Fingers must not reach the drive pulley under a roller conveyor. Design its guard; we fit 200 a year.

Datums are the pulley's axis and the front of the steel plate that the motor hangs on. The plate ends 92 mm above the axis. The pulley is 49 mm across its flange and ends 33 mm in front of the plate. A 6 mm wide belt runs straight up from it, centred 26 mm off the plate; its two strands measure 48 mm over their outsides. Another guard takes over 101 mm above the axis.

Two M5 spacers, 40 mm high, stand on the plate 66 mm to the left and right of the axis and 20 mm below it. The guard comes off whenever a belt is changed. Cardboard dust is everywhere.

A shallow box of 1.5 mm DC01 sits over the pulley with its open side to the plate. Spacers and sheet make it 40 + 1.5 = 41.5 mm deep, so the rim meets the plate at both sides and below, and the pulley's end keeps 7 mm of air.

At 150 mm wide it encloses both spacers. It is 176 mm high, and its two screw holes lie 32 mm below the middle. That puts the upper side 100 mm above the axis, 1 mm under the next guard, so no finger fits between. Over the plate's top edge, at 92 mm, a slot stays open, 6.5 mm high and 9 mm at the belt's notch. ISO 13857 asks for 20 mm from a 6.5 mm slot to the danger, and for 80 mm from a 9 mm one. The belt runs 23 mm in front of the plate, which is enough for the first only. The pulley's flange lies 92 - 24.5 = 67.5 mm below that edge and at most 33 mm in front of it, so √(67.5² + 33²) = 75 mm away: through the notch's slot a finger can reach it.

The notch has to stay open to the rim, or the guard wouldn't come off over the belt, so the cure lies in the plate. Its designer is asked to raise the top edge by 5 mm, to end 97 mm above the axis. That leaves 1.5 mm, and 101 - 97 = 4 mm at the notch, for which 2 mm of distance is enough; the belt has 23 mm. Until that is done the guard misses its need: on a plate that ends at 92 mm it isn't safe, and mustn't go into use.

Only the belt needs a way out: a notch in the upper side, 56 mm wide and 32 mm deep from the rim. It clears the strands by 4 mm at each side and the belt's edge by 3 mm.

The blank is laser cut, bent and tumbled, since hands take it off often.

The part in build123d (millimetres):

```python
"""Belt guard. The origin is the middle of its front face, 12 above the pulley's axis and 41.5 in front of the plate. Y points up, and Z away from the plate."""

import math
from dataclasses import dataclass
from build123d import *

SHEET_T = 1.5
GUARD = (150, 176, 41.5)
GUARD_NOTCH = (56, 32)
PITCH = {3: 0.5, 4: 0.7, 5: 0.8, 6: 1, 8: 1.25, 10: 1.5, 12: 1.75, 16: 2, 20: 2.5}
CLEAR = {3: 3.4, 4: 4.5, 5: 5.5, 6: 6.6, 8: 9, 10: 11, 12: 13.5, 16: 17.5}
COUNTERBORE = {3: 6.5, 4: 8, 5: 10, 6: 11, 8: 14, 10: 18, 12: 20}
FLIP = Rot(180, 0, 0)


def segments(corners):
    """A closed outline as (start, end, arc centre or None). A corner is (u, v), (u, v, chamfer) or (u, v, -radius)."""
    ends = []
    for before, corner, after in zip([corners[-1], *corners], corners, [*corners[1:], corners[0]]):
        p, size = Vector(*corner[:2]), corner[2] if len(corner) > 2 else 0
        back, on = (Vector(*before[:2]) - p).normalized(), (Vector(*after[:2]) - p).normalized()
        half = math.acos(max(-1, min(1, back.dot(on)))) / 2
        leg = size if size >= 0 else -size / math.tan(half)
        ends.append((p + back * leg, p + on * leg, p + (back + on).normalized() * (-size / math.sin(half)) if size < 0 else None))
    out = []
    for (a, b, centre), (c, _, _) in zip(ends, [*ends[1:], ends[0]]):
        out += [s for s in ((a, b, centre), (b, c, None)) if (s[0] - s[1]).length > 1e-6]
    return out


def outline(corners, plane=Plane.XY):
    """The sketch inside such an outline."""
    with BuildSketch(plane) as sketch:
        with BuildLine():
            for a, b, centre in segments(corners):
                if centre is None:
                    Line(a, b)
                else:
                    ThreePointArc(a, centre + ((a + b) / 2 - centre).normalized() * (a - centre).length, b)
        make_face()
    return sketch.sketch


def radii(profile):
    return [(d / 2, *rest) for d, *rest in profile]


def half_section(profile):
    """The sketch of a turned piece, from corners given as (diameter, z)."""
    return outline(radii(profile), Plane.XZ)


def folded(points, t, plane, r=None):
    """The section of a bent sheet, from the corners of its outer face, taken anticlockwise."""
    r, p = r or t, [Vector(*q) for q in points]
    normals = [Vector(a.Y - b.Y, b.X - a.X).normalized() for a, b in zip(p, p[1:])]
    inner = [q + (m + n) * (t / (1 + m.dot(n))) for q, m, n in zip(p, [normals[0], *normals], [*normals, normals[-1]])]
    side = lambda qs, radius: [(q.X, q.Y, -radius if 0 < k < len(qs) - 1 else 0) for k, q in enumerate(qs)]
    return outline(side(p, r + t) + side(inner, r)[::-1], plane)


def frame(origin, z, x):
    return Plane(origin, x_dir=x, z_dir=z).location


def spots(points, z=0, up=True):
    """Mouths of holes on a flat face; each one's Z points out of the metal."""
    return [Pos(x, y, z) if up else Pos(x, y, z) * FLIP for x, y in points]


@dataclass
class Holes:
    places: list
    d: float
    depth: float
    kind: str = "drill"  # or tap, ream
    blind: bool = False
    bore: tuple = ()  # counterbore: diameter, depth
    sink: float = 0  # countersink, 90 degrees
    tip: float = 0  # the cone that the drill leaves in the floor

    @property
    def core(self):
        return round(self.d - PITCH[self.d], 1) if self.kind == "tap" else self.d

    @property
    def core_depth(self):
        return self.depth + (2 * PITCH[self.d] if self.kind == "tap" and self.blind else 0)


def clearance(places, m, depth, head=0):
    return Holes(places, CLEAR[m], depth, bore=(COUNTERBORE[m], head) if head else ())


def hole_profile(h):
    floor = [(0, -h.core_depth), (h.core, -h.core_depth), (h.core, -h.depth)] if h.core_depth > h.depth else [(0, -h.depth - h.tip)]
    if h.sink:
        mouth = [(h.d, (h.d - h.sink) / 2), (h.sink + 0.4, 0.2), (0, 0.2)]
    else:
        mouth = [(h.d, -h.bore[1]), (h.bore[0], -h.bore[1]), (h.bore[0], 0), (0, 0)] if h.bore else [(h.d, 0), (0, 0)]
    return [*floor, (h.d, -h.depth), *mouth]


def drill(patterns):
    """Cuts named hole patterns into the piece that is being built."""
    for h in patterns.values():
        hole = make_turned(hole_profile(h))
        with Locations(*h.places):
            add(hole, mode=Mode.SUBTRACT)


def make_turned(profile, holes=None):
    """Any piece that is a revolved section with holes."""
    with BuildPart() as piece:
        revolve(half_section(profile), Axis.Z)
        drill(holes or {})
    return piece.part


def make_pan(length, width, height, holes, openings=()):
    """A sheet cover with its sides folded down; its top is at Z = 0. The corners keep a relief for the bends. An opening is its place and its sizes."""
    x, y, corner = length / 2, width / 2, 2 * SHEET_T + 0.5
    with BuildPart() as piece:
        extrude(folded([(x, -height), (x, 0), (-x, 0), (-x, -height)], SHEET_T, Plane.XZ), y - corner, both=True)
        extrude(folded([(y, -height), (y, 0), (-y, 0), (-y, -height)], SHEET_T, Plane.YZ), x - corner, both=True)
        for place, size in openings:
            with BuildSketch(Plane(place)):
                RectangleRounded(*size, 3)
            extrude(amount=-SHEET_T, mode=Mode.SUBTRACT)
        drill(holes)
    return piece.part


GUARD_POSTS, GUARD_UP = [(-66, -20), (66, -20)], 12


def guard_holes():
    return {"posts": clearance(spots([(x, y - GUARD_UP) for x, y in GUARD_POSTS]), 5, SHEET_T)}


notch = frame((0, GUARD[1] / 2, -GUARD[2]), (0, 1, 0), (1, 0, 0))

result = make_pan(*GUARD, guard_holes(), [(notch, (GUARD_NOTCH[0], 2 * GUARD_NOTCH[1]))])
```
